In our label printer everything stands out from one wall. The rubber feed roller also needs a bearing at its free end, and your part holds it, 134 mm from the wall. 100 a year.

Datum: the roller's axis; give positions rearward, then up. The bearing is a 688, 16 mm outside and 5 mm wide. Three 12 mm rods with M5 threads in their ends reach out from the wall to carry your part, at (22, -55), (50, -7) and (58, -39). A steel peel plate rests on your part 7 mm above the axis, from 8.5 to 22 mm in front of it. An M3 screw holds it down, 15 mm in front of the axis and 137 mm from the wall. A 5 mm pin at (28.2, -5.1), facing away from the wall, holds the printhead's hook with about 60 N upward. The roller gets about 20 N downward.

The operator slides labels in sideways over your part. They run 10 mm above the axis, and their liner turns back underneath and passes under the lowest rod.

Labels must slide in from the open side, so the frame can't reach above the label path. It lies wholly below it, and the loop of the liner goes round it. Seen from the side, its nose stands about 8 mm outside the taut liner and its foot about 5 mm, so the liner goes in slack and is drawn tight once it is past the frame. Its top edge is 9.7 mm above the roller's axis, 0.3 mm under the labels. Apart from the peel plate's ledge, its corners are rounded so that paper doesn't snag. The paper also slides across the edges of both faces, which those rounded corners would leave sharp: they are deburred after the laser and chamfered by 0.3 mm all round.

It is a flat plate of 6 mm 6061, laser cut. The bearing needs a 5 mm deep seat, which leaves a 1 mm lip with a 13 mm hole to stop the outer ring. The seats are bored on the mill, because the roller must stand square to the wall.

Each rod enters a seat of 12.05 mm, 1.5 mm deep, and an M5 screw draws it in. The seats locate the frame, so the screws only clamp. Three rods well apart resist the hook's 60 N without letting the frame turn.

At the front the edge steps down to form the peel plate's ledge, with an M3 thread in it. The hook's pin is pressed into a 5 mm hole.

The model, in FreeCAD:

```python
"""Outer frame. Lies under the labels, and the liner's loop goes round it, so that the web slides in over it from the open side.

x points away from the wall, y rearward and z up. The roller's axis is at y = 0, z = 119; the face toward the wall is at x = -32.
"""

import math
import FreeCAD as App
import Part
from FreeCAD import Vector

X, Z = Vector(1, 0, 0), Vector(0, 0, 1)
PITCH = {3: 0.5, 4: 0.7, 5: 0.8, 6: 1, 8: 1.25, 12: 1.5, 16: 1.5}
CLEAR = {3: 3.4, 4: 4.5, 5: 5.5, 6: 6.6, 8: 9}
LEAD_IN = 0.5
BEARING_GRIP = 0.01
BEARINGS = {"608": (8, 12.5, 22, 7), "688": (8, 10.6, 16, 5), "3000": (10, 16, 26, 12)}  # bore, inner ring, outside, width
WALL_T = 6
NOSE_Y, NOSE_Z, NOSE_STEP, FRAME_X, FRAME_T, FRAME_R = -22, (74, 126), (-8.3, 128.7), -32, 6, 5
FRAME_CORNERS = [(10, NOSE_STEP[1]), (60, 122), (68, 74), (28, 53), (12, 58), (2, 90), (-9, 109), (NOSE_Y, 115, 2)]
PEEL_SCREW_Y = -15
EDGE_BREAK = 0.3  # paper slides across the edges of both faces
PLATEN = (0, 119)
FRAME_RODS = {"liner": (22, 64), "upper": (50, 112), "lower": (58, 80)}
TIE_D, TIE_SEAT, TIE_PLAY = 12, 1.5, 0.05
PIN_D = 5
LIFT = (15, 160)
HOOK_ANGLE = -74
HOOK_R = 48


def outline(points, x, radius=0):
    """A polygon square to x; a third number, or radius, rounds that corner."""
    corners = [Vector(x, p[0], p[1]) for p in points]
    edges, ends = [], []
    for i, p in enumerate(points):
        corner = corners[i]
        r = p[2] if len(p) > 2 else radius
        if not r:
            ends.append((corner, corner))
            continue
        back = (corners[i - 1] - corner).normalize()
        ahead = (corners[(i + 1) % len(corners)] - corner).normalize()
        half = back.getAngle(ahead) / 2
        start = corner + back * (r / math.tan(half))
        end = corner + ahead * (r / math.tan(half))
        middle = corner + (back + ahead).normalize() * (r / math.sin(half) - r)
        edges.append(Part.Arc(start, middle, end).toShape())
        ends.append((start, end))
    for here, following in zip(ends, ends[1:] + ends[:1]):
        edges.append(Part.LineSegment(here[1], following[0]).toShape())
    return Part.Face(Part.Wire(Part.sortEdges(edges)[0]))


def turned(profile, points, way=Z):
    """Revolves (diameter, height) pairs about an axis through each point."""
    corners = [Vector(d / 2, 0, h) for d, h in profile]
    half = Part.Face(Part.makePolygon(corners + corners[:1]))
    body = half.revolve(Vector(0, 0, 0), Z, 360)
    return [body.transformed(App.Placement(Vector(*p), App.Rotation(Z, way)).toMatrix()) for p in points]


def drill(points, way, d, deep, sink=0):
    """Holes from these points; sink is the diameter of a 90 degree countersink or lead-in."""
    mouth = [(sink, 0), (d, (sink - d) / 2)] if sink else [(d, 0)]
    return turned([(0, 0), *mouth, (d, deep), (0, deep)], points, way)


def tap(points, way, size, deep):
    """Blind tapped holes: the tap drill goes three pitches past the thread."""
    core, end = round(size - PITCH[size], 1), deep + 3 * PITCH[size]
    return turned([(0, 0), (size, 0), (size, deep), (core, deep), (core, end), (0, end + 0.3 * core)], points, way)


def on_x(x, points):
    return [(x, *p) for p in points]


def polar(centre, r, angle):
    a = math.radians(angle)
    return (centre[0] + r * math.cos(a), centre[1] + r * math.sin(a))


LATCH = polar(LIFT, HOOK_R, HOOK_ANGLE)
PLATEN_SEAT = BEARINGS["688"][2] - BEARING_GRIP


def pin_holes(points, way, d, deep):
    return drill(points, way, d, deep, sink=d + 2 * LEAD_IN)


def mechanism_holes(face, way, rods):
    """What the centre wall and the outer frame have in common; face is the side toward the web."""
    holes = drill(on_x(face, [PLATEN]), way, PLATEN_SEAT, BEARINGS["688"][3], sink=PLATEN_SEAT + 2 * LEAD_IN)
    holes += drill(on_x(face, [PLATEN]), way, 13, WALL_T)
    holes += drill(on_x(face, rods.values()), way, TIE_D + TIE_PLAY, TIE_SEAT)
    holes += drill(on_x(face, rods.values()), way, CLEAR[5], WALL_T)
    holes += tap([(face + way.x * WALL_T / 2, PEEL_SCREW_Y, NOSE_Z[1])], Vector(0, 0, -1), 3, 7)
    return holes


PEEL_SEAT = [(NOSE_Y, NOSE_Z[1], 0), (NOSE_STEP[0], NOSE_Z[1], 0), (*NOSE_STEP, 0)]

frame = outline(PEEL_SEAT + FRAME_CORNERS, FRAME_X, FRAME_R).extrude(X * FRAME_T)
for side in (FRAME_X, FRAME_X + FRAME_T):
    frame = frame.makeChamfer(EDGE_BREAK, [e for e in frame.Edges if abs(e.CenterOfMass.x - side) < 1e-4])

holes = mechanism_holes(FRAME_X, X, FRAME_RODS)
holes += pin_holes(on_x(FRAME_X + FRAME_T, [LATCH]), Vector(-1, 0, 0), PIN_D, FRAME_T)
for hole in holes:
    frame = frame.cut(hole)

result = frame.removeSplitter()
Part.show(result)
```
